The rear handle of a hand hydraulic press hangs on its steel body through this part, which also closes the oil reservoir. Measure backwards from the body's rear shoulder, 46 mm in diameter. The body has an M42 × 1.5 thread from 3 to 10 mm. Behind it lies a rubber bladder. Its bead, 39.2 mm outside and 31.6 mm inside, sits in a groove 32.4 mm in diameter, from 13.2 to 16.8 mm, and needs 15 to 20% squeeze to seal. The bladder is 37.7 mm across as far back as 27.3 mm, with a 4.5 mm radius on that rear corner, then 19.5 mm where it runs on into the handle. The handle is a steel tube, 25 × 2 mm, on the same axis and never removed. A hand loads it sideways with 400 N, 192 mm back. The oil is near atmospheric pressure. We need 4,000 a year.

The cup must hold the tube stiffly and squeeze the bead evenly, so one turned piece of S235 mild steel does both. It also brazes well to the tube.

The bore over the bead is 38.6 mm. That leaves 3.1 mm for a bead 3.8 mm thick, a squeeze of 18%. A short cone from the thread's bore leads the bead in as the cup screws on.

The tube goes 10.5 mm into a socket of 25.02 to 25.05 mm, modelled at 25.03 mm. Furnace brazing with copper wants a gap of 0.05 mm a side at most, and a 25.15 mm socket would leave 0.075 mm, 0.025 mm too wide. The tube's designer is asked to size its end to 24.95 to 25 mm over the lap, which leaves 0.01 to 0.05 mm a side. The tube stops on a step with a 21 mm bore, equal to its own, so the bladder passes freely. At the socket's mouth the hand's moment is 400 × 152 = 61 N·m. Shear in the braze is about 61,000 / (π × 12.5² × 10.5) = 12 MPa.

Outside, the cup is 48 mm, which leaves 3 mm over the thread. It is powder coated after brazing, with the thread masked.

The model, in FreeCAD:

```python
"""Handle cup."""

import FreeCAD as App
import Part
from FreeCAD import Vector

SPIGOT = -10
THREAD_D = 42
LIP_GROOVE = (-16.8, -13.2, 32.4)
TUBE_D = 25
TUBE_WALL = 2
CUP_D, CUP_END, CUP_NECK_D, CUP_NECK, CUP_WALL, CUP_THREAD, CUP_SEAL_D = 48, -32, 28, -40, 4, SPIGOT, 38.6
TUBE_START, CUP_SOCKET_D = -29.5, TUBE_D + 0.03  # a lap for brazing with copper: bore 25.02 to 25.05

X_AXIS = Vector(1, 0, 0)


def line(*points):
    return Part.makePolygon([Vector(x, y, 0) for x, y in points]).Edges


def quarter_arc(center, start, end):
    c, a, b = (Vector(x, y, 0) for x, y in (center, start, end))
    middle = c + (a + b - c * 2).normalize() * (a - c).Length
    return [Part.Arc(a, middle, b).toShape()]


def revolved(edges):
    return Part.Face(Part.Wire(edges)).revolve(Vector(0, 0, 0), X_AXIS, 360)


cup = revolved(
    line(
        (CUP_NECK, 0),
        (CUP_NECK, CUP_NECK_D / 2 - 0.3),
        (CUP_NECK + 0.3, CUP_NECK_D / 2),
        (CUP_END - 0.8, CUP_NECK_D / 2),
    )
    + quarter_arc(
        (CUP_END - 0.8, CUP_NECK_D / 2 + 0.8),
        (CUP_END - 0.8, CUP_NECK_D / 2),
        (CUP_END, CUP_NECK_D / 2 + 0.8),
    )
    + line((CUP_END, CUP_NECK_D / 2 + 0.8), (CUP_END, CUP_D / 2 - 9))
    + quarter_arc(
        (CUP_END + 9, CUP_D / 2 - 9),
        (CUP_END, CUP_D / 2 - 9),
        (CUP_END + 9, CUP_D / 2),
    )
    + line(
        (CUP_END + 9, CUP_D / 2),
        (-0.5, CUP_D / 2),
        (0, CUP_D / 2 - 0.5),
        (0, 0),
        (CUP_NECK, 0),
    )
)

bore_end = CUP_END + CUP_WALL
cup_bore = revolved(
    line((bore_end, 0), (bore_end, CUP_SEAL_D / 2 - 5))
    + quarter_arc(
        (bore_end + 5, CUP_SEAL_D / 2 - 5),
        (bore_end, CUP_SEAL_D / 2 - 5),
        (bore_end + 5, CUP_SEAL_D / 2),
    )
    + line(
        (bore_end + 5, CUP_SEAL_D / 2),
        (LIP_GROOVE[1], CUP_SEAL_D / 2),
        (CUP_THREAD - 1.7, THREAD_D / 2 - 0.8),
        (-1, THREAD_D / 2 - 0.8),
        (0, THREAD_D / 2 + 0.2),
        (0, 0),
        (bore_end, 0),
    )
)

thread = Part.makeCylinder(THREAD_D / 2, -CUP_THREAD, Vector(CUP_THREAD, 0, 0), X_AXIS)
tube_bore = Part.makeCylinder(TUBE_D / 2 - TUBE_WALL, 20, Vector(CUP_NECK, 0, 0), X_AXIS)
socket = Part.makeCylinder(CUP_SOCKET_D / 2, 15, Vector(TUBE_START, 0, 0), -X_AXIS)

result = cup.cut(cup_bore).cut(thread).cut(tube_bore).cut(socket).removeSplitter()
Part.show(result)
```
